Four of these stand in a circle and curl the skirt of an aluminium cap, 20.4 mm across, under a vial's flange, round a neck of up to 16.5 mm; at 500 machines a year that is 2,000. Heights count from the ledge of the ring they rock on, which has a 36.5 mm bore below the ledge and a 39.5 mm seat above it, under a shoulder at 5 mm with a 36 mm chamber over that. A plunger, 20.96 mm across, drives them: between 10.5 and 15.5 mm it measures 15.8 mm at rest and 20.96 mm at the end of its stroke, when its face stands 14.5 mm below the ledge and the finished crimp is 6 mm high; a rubber ring of 3 mm cord opens them, and each takes 330 N downwards.

Each jaw hangs by a bead on the ledge and rocks there, without a hinge pin. A heel above is spread by the plunger, which swings the lip below inwards. A 10° swing takes the lips from about 23.4 mm across their corners, clear of the cap, to 17.6 mm, clear of the neck.

The lip's top lies 20.5 mm below the ledge: 14.5 plus the 6 mm crimp. A slope above it turns the skirt inwards, and a 21 mm pocket holds the cap. The outside tapers by 10° below the ledge, so it stands upright when open. Above the ledge the sides are cut back, so that the tilted heels have room and space each other. A groove just below the heel keeps the rubber ring.

Loose quarters are hard to hold for grinding. I turn a whole ring in 420 stainless, slit it to four webs, harden and grind it, then part it by wire. One ring gives a matched set.

The part in OpenSCAD (millimetres):

```openscad
// Jaw. A quarter of a ring, as it stands when shut. Heights here count from its lower end, so the ledge is at z = 23. At the bead it lies between the plunger and the nose ring's rim.
// Its sides are cut back above the ledge by so much that the open heels all but meet and space the jaws evenly.

$fn = 180;
eps = 0.01;

RUN = 0.04;  // running clearance in the ring's seat, taken off the bead's diameter

// shut jaws, for a plain crimp 20 cap on an ISO 8362-1 neck
LIP_D = 17.6;
LIP_H = 2.5;
LIP_LAND = 0.7;
MOUTH_D = 20;
CAP_D = 21;

JAW_D = 35.5;
JAW_TIP_D = 25;
JAW_KNEE_Z = 10;
JAW_H = 39.5;
JAW_SWING = 10;
KERF = 0.4;

BEAD_D = 39.5;
BEAD_H = 4;
PIVOT_Z = 23;
HEEL_D = 34;
HEEL_Z = 38;
SIDE_RELIEF = 2.1;
RELIEF_Z = 24;

GARTER_Z = 33;
GARTER_SEAT_D = 29;
GARTER_GROOVE = 4;

// Revolves a section of [diameter, z] corners about z.
module turned(section) {
    rotate_extrude()
        polygon([for (p = section) [p[0] / 2, p[1]]]);
}

module groove(d, z0, z1) {
    turned([[d, z0], [2 * d, z0], [2 * d, z1], [d, z1]]);
}

JAW_OUT = [
    [JAW_TIP_D, 0],
    [JAW_D - 2 * (PIVOT_Z - JAW_KNEE_Z) * tan(JAW_SWING), JAW_KNEE_Z],
    [JAW_D, PIVOT_Z],  // upright when open
    [BEAD_D - RUN - 0.6, PIVOT_Z],
    [BEAD_D - RUN, PIVOT_Z + 0.3],
    [BEAD_D - RUN, PIVOT_Z + BEAD_H - 0.6],  // bead
    [HEEL_D, PIVOT_Z + BEAD_H],
    [HEEL_D, JAW_H]
];
JAW_IN = [
    [CAP_D + 3, JAW_H], [CAP_D, HEEL_Z], [CAP_D, HEEL_Z - 1.5],  // heel
    [CAP_D + 3, HEEL_Z - 5], [CAP_D + 3, HEEL_Z - 9],  // relief
    [CAP_D, PIVOT_Z], [CAP_D, LIP_H + 1.2], [CAP_D - 1.4, LIP_H + 0.3], [LIP_D, LIP_H],  // cap pocket and curling slope
    [LIP_D, LIP_H - LIP_LAND], [MOUTH_D, 0]  // lip and lead-in
];
JAW_SIDE = [
    [KERF / 2, -eps], [KERF / 2, RELIEF_Z],
    [SIDE_RELIEF, RELIEF_Z], [SIDE_RELIEF, JAW_H + eps]
];

module side() {
    linear_extrude(height = 2 * BEAD_D, center = true)
        polygon(concat(JAW_SIDE, [[BEAD_D, JAW_H + eps], [BEAD_D, -eps]]));
}

module jaw() {
    intersection() {
        difference() {
            turned(concat(JAW_OUT, JAW_IN));
            groove(GARTER_SEAT_D, GARTER_Z - GARTER_GROOVE / 2, GARTER_Z + GARTER_GROOVE / 2);
        }
        rotate([90, 0, 0]) side();
        rotate([90, 0, 90]) side();
    }
}

jaw();
```
